- Stiffens a service opening in a round steel tower and gives the hatch's gasket and screws a seat. Two per buoy, 40 a year.
- Datum: tower axis and the middle of the opening.
- Tower shell: inside radius 288.1 mm, 1.9 mm thick; opening 80.6° by 477 mm, corners R56.5. The frame sits behind it.
- Hatch: 80° by 474 mm, corners R55, held by M6 screws at ±17°, ±208 mm and ±36°, ±115 mm. Their tips reach radius 281 mm.
- Foam gasket between them, 3 mm free, 2 mm closed.
- Two hooks hang the 3 kg hatch on the lower edge, 196 mm below the middle. Their inner faces lie at radius 276.7 mm; leave 4 mm of play.
- Clear way for hands and instrument: at least 280 by 360 mm.
- Rain and splash.

The shell is only 1.9 mm thick, too thin to hold an M6 thread, so the frame carries the threads. I cut it by laser from 6.35 mm S235, which gives about one screw diameter of thread. It is rolled to fit the shell's inside, then drilled and tapped along the radii so that the screws stand square to the curved hatch.

It reaches 10 mm beyond the hatch's outline, which leaves 8.5 mm of overlap on the shell for the weld. The opening is 68° by 392 mm, about 316 mm across the chord. The seat is 30 mm wide at the sides and 41 mm above and below, and at least 6 mm of steel remains between a thread and the opening. The inner face lies at radius 281.75 mm, so the hooks pass with 5 mm once the gasket is squeezed and 4 mm while it is free.

CAD program (build123d, mm):

```python
"""Hatch frame."""

import math
from build123d import *

T_SHELL = 1.9
T_RING = 6.35
TOWER_D = 580
TOWER_R = TOWER_D / 2
HATCH_H = 474
HATCH_ANGLE = 80
HATCH_CORNER = 55
HATCH_SEAL_W, HATCH_SEAL_H = 30, 41  # at the sides, and above and below
HATCH_LAP = 10
HATCH_SCREWS = [(a * angle, z * height) for angle, height in ((17, 208), (36, 115)) for a in (-1, 1) for z in (-1, 1)]
SHELL_IN_R = TOWER_R - T_SHELL


def rolled(inner_r, t, angle, height, corner=0):
    """A plate rolled about Z, centred on +X and on z = 0."""
    with BuildPart() as plate:
        with BuildSketch(Plane.XZ.rotated((0, 0, -angle / 2))):
            with Locations((inner_r + t / 2, 0)):
                Rectangle(t, height)
        revolve(axis=Axis.Z, revolution_arc=angle)
        for side in (-1, 1) if corner else ():
            with BuildSketch(Plane.YZ.rotated((0, 0, side * angle / 2))):  # the corners of one end
                with Locations((0, height / 2), (0, -height / 2)):
                    Rectangle(2 * corner, 2 * corner)
                with Locations((-side * corner, height / 2 - corner), (-side * corner, corner - height / 2)):
                    Circle(corner, mode=Mode.SUBTRACT)
            extrude(amount=inner_r + 2 * t, mode=Mode.SUBTRACT)
    return plate.part


def radial(angle, z, radius=0):
    """A place on an upright cylinder, its Z pointing outward."""
    return Rot(0, 0, angle) * Pos(radius, 0, z) * Rot(0, 90, 0)


def hatch_plate(inner_r, t, margin=0, height=None):
    """The hatch's outline on a rolled plate, grown all round by margin."""
    return rolled(inner_r, t, HATCH_ANGLE + 2 * math.degrees(margin / TOWER_R), height or HATCH_H + 2 * margin, HATCH_CORNER + margin)


inner_r = SHELL_IN_R - T_RING
t = T_RING
margin = HATCH_LAP
hole_d = 6

with BuildPart() as ring:
    add(hatch_plate(inner_r, t, margin))
    add(hatch_plate(inner_r - 1, t + 2, -HATCH_SEAL_W, HATCH_H - 2 * HATCH_SEAL_H), mode=Mode.SUBTRACT)
    with Locations(*[radial(a, z, inner_r) for a, z in HATCH_SCREWS]):
        Cylinder(hole_d / 2, 4 * t, mode=Mode.SUBTRACT)

result = ring.part
```
